- Job: one half of a cradle that grips a thin-walled carbon tube, 20 mm outside, without flattening it.
- It stands on a flat plate, z = 0. The tube runs along y with its axis at x = 0, z = 10.5. An equal piece supports the tube's other flank.
- Two M3 countersunk screws at (9, ±15.6) hold it. They are driven before the tube is laid in, and must not touch it.
- 4 mm posts pass at (13, ±20.5).
- Below the plate is an open round bore of 28 mm about the origin; support is solid only outside it.
- Squeeze: about 1.2 kN on each piece.
- Outdoors, wet at times. Yearly need: 2,000.

A thin tube stays round if it is held up its flanks and not only underneath. A rib 3.4 mm high therefore carries the 10 mm radius seat up to 45° from the bottom. The rest of the foot is 2 mm thick.

The foot's ends are rounded at 4.2 mm about each screw, which clears the posts by 0.13 mm. The M3 heads are 6.7 mm across and end at x = 5.6, just outside the seat's edge at 5.3. An M4 head would cut into the seat. The rib is 23 mm long and stops short of both heads.

The foot has solid support mainly round its screws, so the rib also stiffens it over most of the open bore. The grip should still be tested.

I mill it from 6061-T6 flat bar, with outline, seat and countersinks in one set-up, so that the seat is true to the screws. Anodising protects it.

CAD program (CadQuery, mm):

```python
"""Saddle. Half a cradle: it lies on the plate at z = 0, and the tube's axis is above the origin."""

import math
import cadquery as cq

M3_CLEAR = 3.4
M3_SINK = 6.72
TUBE_D = 20
MOUNT_GAP = 21
PLATE_L = 51
MOTOR_SCREW_R, MOTOR_SCREW_ANGLE = 18, 30  # 4 x M3 on a 36 circle, off the tube's axis
MOTOR_SCREW_X = MOTOR_SCREW_R * math.sin(math.radians(MOTOR_SCREW_ANGLE))
MOTOR_SCREW_Y = MOTOR_SCREW_R * math.cos(math.radians(MOTOR_SCREW_ANGLE))
SADDLE_T, SADDLE_END_R = 2, 4.2
SADDLE_LIP_X, SADDLE_LIP_Y = 3.2, 13  # the edge under the tube
SADDLE_H, SADDLE_RIB_X, SADDLE_RIB_L = 3.4, 8.5, 23  # a rib carries the seat up to 45 degrees, so that the tube stays round


def saddle_outline():
    """Round ends about both screws, and a straight lip under the tube."""
    reach = math.hypot(MOTOR_SCREW_X - SADDLE_LIP_X, MOTOR_SCREW_Y - SADDLE_LIP_Y)
    turn = math.atan2(SADDLE_LIP_Y - MOTOR_SCREW_Y, SADDLE_LIP_X - MOTOR_SCREW_X) - math.acos(SADDLE_END_R / reach)
    x, y = MOTOR_SCREW_X + SADDLE_END_R * math.cos(turn), MOTOR_SCREW_Y + SADDLE_END_R * math.sin(turn)
    back = MOTOR_SCREW_X + SADDLE_END_R
    return (
        cq.Workplane("XY")
        .moveTo(x, y)
        .lineTo(SADDLE_LIP_X, SADDLE_LIP_Y)
        .lineTo(SADDLE_LIP_X, -SADDLE_LIP_Y)
        .lineTo(x, -y)
        .threePointArc((MOTOR_SCREW_X, -MOTOR_SCREW_Y - SADDLE_END_R), (back, -MOTOR_SCREW_Y))
        .lineTo(back, MOTOR_SCREW_Y)
        .threePointArc((MOTOR_SCREW_X, MOTOR_SCREW_Y + SADDLE_END_R), (x, y))
        .close()
    )


rib = cq.Workplane("XY", origin=(SADDLE_LIP_X, 0, 0)).box(
    SADDLE_RIB_X - SADDLE_LIP_X, SADDLE_RIB_L, SADDLE_H, centered=(False, True, False)
)
tube = cq.Workplane("XZ", origin=(0, 0, MOUNT_GAP / 2)).circle(TUBE_D / 2).extrude(PLATE_L / 2, both=True)

result = (
    saddle_outline()
    .extrude(SADDLE_T)
    .union(rib)
    .cut(tube)
    .copyWorkplane(cq.Workplane("XY", origin=(0, 0, SADDLE_T)))
    .pushPoints([(MOTOR_SCREW_X, MOTOR_SCREW_Y), (MOTOR_SCREW_X, -MOTOR_SCREW_Y)])
    .cskHole(M3_CLEAR, M3_SINK, 90)
)
```
